Outer shell of the M8 plug on a small resin-filled sensor. It carries the cordset's forces into the plastic housing. All lengths run from the plug's mouth.

Requirements:
- M8 × 1 thread and snap nose to IEC 61076-2-104: nose 6.5 mm over the first 1.7 mm, waist 6.2 mm behind it, cup bore 5.3 mm.
- A clear insert, 5.24 mm across with a 0.15 mm rear chamfer, fills the bore from 6 to 9 mm and must stop there.
- Housing: spot face 6.9 mm across at 9.2 mm, then a 6.3 mm bore through 1 mm of wall, then resin to at least 14 mm.
- A board tongue comes in from behind to 8.4 mm. Its corners lie 2.3 mm from the axis.
- Light from the insert must show all round, ahead of the housing.
- Loads: 50 N pull, 25 N push, 0.4 N·m, and 100 N sideways at the mouth.
- 5,000 a year.

A round, threaded, loaded part at 5,000 a year suits turning from free-cutting brass bar, with nickel plating against wear and corrosion.

Behind the nose and waist, the thread runs from 2.9 to 6.1 mm with 45° ends. A 6.7 mm collar follows and seats on the spot face, where it takes the push. Four 1.7 mm windows at 7.4 mm pierce the collar over the insert.

The shank is 6.2 mm, a glued slip fit in the wall. From 10.6 to 14 mm it carries a knurl on a 6 mm land. In resin, 50 N gives 50 / (π × 6 × 3.2) = 0.8 MPa of shear.

The bore narrows by a cone to 5 mm at 9 mm, which stops the insert and still passes the tongue. At the shank's root, 100 N × 9.2 mm over a section modulus of 13.5 mm³ is 68 MPa, low for brass. The short seat in the plastic is the part to test.

The model, in CadQuery:

```python
"""Plug shell."""

import cadquery as cq

PLUG_L = 9
CUP_D, MOUTH_C = 5.3, 0.25
NOSE_D, NOSE_L, NOSE_C = 6.5, 1.7, 0.15
WAIST_D, WAIST_X = 6.2, 2.1
THREAD_D = 8
THREAD_FROM = 2.9
THREAD_TO = 6.1
COLLAR_D, COLLAR_END = 6.7, PLUG_L + 0.2
WINDOW_D, WINDOW_X, WINDOWS, WINDOW_TURN = 1.7, 7.4, 4, 45
SHANK_D, SHANK_END = 6.2, 10.6
KNURL_D, SHELL_L, SHANK_C = 6, 14, 0.2  # the knurl's crests rise to the shank's size; the resin holds them
INSERT_D, INSERT_END, INSERT_C = CUP_D - 0.06, 9, 0.15  # bonded all round
REAR_D = 5  # the shell's bore behind the insert's shoulder


def shell_contour():
    """The plug shell's outside as (length, radius), from the mouth to the end of the knurl."""
    nose, waist, crest, collar, shank, knurl = (d / 2 for d in (NOSE_D, WAIST_D, THREAD_D, COLLAR_D, SHANK_D, KNURL_D))
    return [(0, nose - NOSE_C), (NOSE_C, nose), (NOSE_L, nose), (WAIST_X, waist), (THREAD_FROM, waist),
            (THREAD_FROM + crest - waist, crest), (THREAD_TO - crest + collar, crest), (THREAD_TO, collar),
            (COLLAR_END, collar), (COLLAR_END, shank), (SHANK_END, shank), (SHANK_END, knurl),
            (SHELL_L - SHANK_C, knurl), (SHELL_L, knurl - SHANK_C)]


def shell_bore():
    """The shell's inside, from the mouth to the cone that the insert's chamfer lies on."""
    cone = [(INSERT_END - INSERT_C + (INSERT_D - d) / 2, d / 2) for d in (CUP_D, REAR_D)]
    return [(0, CUP_D / 2 + MOUTH_C), (MOUTH_C, CUP_D / 2), *cone]


def make_plug_shell():
    shell = (
        cq.Workplane("XY")
        .polyline([*shell_contour(), (SHELL_L, REAR_D / 2), *reversed(shell_bore())])
        .close()
        .revolve(360, (0, 0, 0), (1, 0, 0))
    )
    window = cq.Workplane("XZ", origin=(WINDOW_X, 0, 0)).circle(WINDOW_D / 2).extrude(-THREAD_D)
    for k in range(WINDOWS):
        shell = shell.cut(window.rotate((0, 0, 0), (1, 0, 0), WINDOW_TURN + k * 360 / WINDOWS))
    return shell


result = make_plug_shell()
```
